A meter's neutral current, up to 60 A, has to cross from the supply terminal to the load terminal, and nothing measures it on the way. The terminals' screws are 63.2 mm apart. Each presses on a flat end 2 mm thick inside a steel cage 8.4 mm wide, and both ends lie at the same level. In between, a capacitor and a varistor stand in the straight path and reach 10.2 mm above the ends' underside; the case's ceiling, at its lowest, is 19.2 mm above it. Plastic walls with 8.4 mm slots, whose inner faces are 48.6 mm apart, locate the part. One thin supply lead is soldered to it near the middle, on the side toward the live pole, whose nearest edge is 14 mm from this part's centreline; 5.5 mm of air must remain. Production is 200,000 a year.

The tall parts in the way settle the form: a flat bar can't pass, so the middle is cranked 12 mm up. Its underside then clears the varistor by 1.8 mm, and its top stays at least 5.2 mm below the ceiling.

I stamp it from copper strip 2 mm thick and tin it. The strip must be wider than the 12 mm that the bar measures across its solder tag. The bar's main section, 10 x 2 mm, carries 3 A/mm². The current's path is about 82 mm long, or 70 µΩ, and loses 0.25 W at 60 A. The bends have an inner radius of 2 mm, one thickness, so the copper doesn't crack.

The ends narrow to 8 mm for the slots and cages. Shoulders 48 mm apart fit between the walls with 0.3 mm free at each end. The lead is hooked through a 1.6 mm hole near the edge before soldering, 5 mm from the middle, where a tag widens the bar by 2 mm. The tag leaves 7 mm to the live pole even without counting the difference in height.

The part in build123d (millimetres):

```python
"""Neutral bar."""

from build123d import *

POLE_X = 10.5
BAR_W = 10
BAR_T = 2
BAR_R = 0.4
BAR_SHOULDER = 24
TONGUE_W = 8
BAR_END = 35
CRANK = 12
CRANK_Y = 20.5
TAG_W, TAG_L, TAG_HOLE, TAG_X = 5.4, 2, 1.6, 6.3  # each lead is hooked through its own hole, then soldered
NEUTRAL_TAG_Y = 5


def bar(way, holes):
    """The outline of a pole: a tongue at each end, shoulders between the case's inner walls, and a pierced solder tag on one side."""
    with BuildSketch() as outline:
        Rectangle(TONGUE_W, 2 * BAR_END)
        Rectangle(BAR_W, 2 * BAR_SHOULDER)
        with Locations((way * BAR_W / 2, (holes[0] + holes[-1]) / 2)):
            Rectangle(2 * TAG_L, holes[-1] - holes[0] + TAG_W)
        fillet(outline.vertices(), BAR_R)
        with Locations(*[(way * (POLE_X - TAG_X), y) for y in holes]):
            Circle(TAG_HOLE / 2, mode=Mode.SUBTRACT)
    return outline.sketch


half = [(CRANK_Y, CRANK + BAR_T / 2), (CRANK_Y, BAR_T / 2), (BAR_END, BAR_T / 2)]
with BuildPart() as neutral:
    with BuildLine(Plane.YZ) as path:
        FilletPolyline(*[(-y, z) for y, z in reversed(half)], *half, radius=1.5 * BAR_T)
    with BuildSketch(Plane(path.line @ 0, x_dir=(1, 0, 0), z_dir=path.line % 0)):
        Rectangle(2 * BAR_W, BAR_T)
    sweep()
    extrude(bar(-1, [NEUTRAL_TAG_Y]), CRANK + BAR_T, mode=Mode.INTERSECT)

result = neutral.part
```
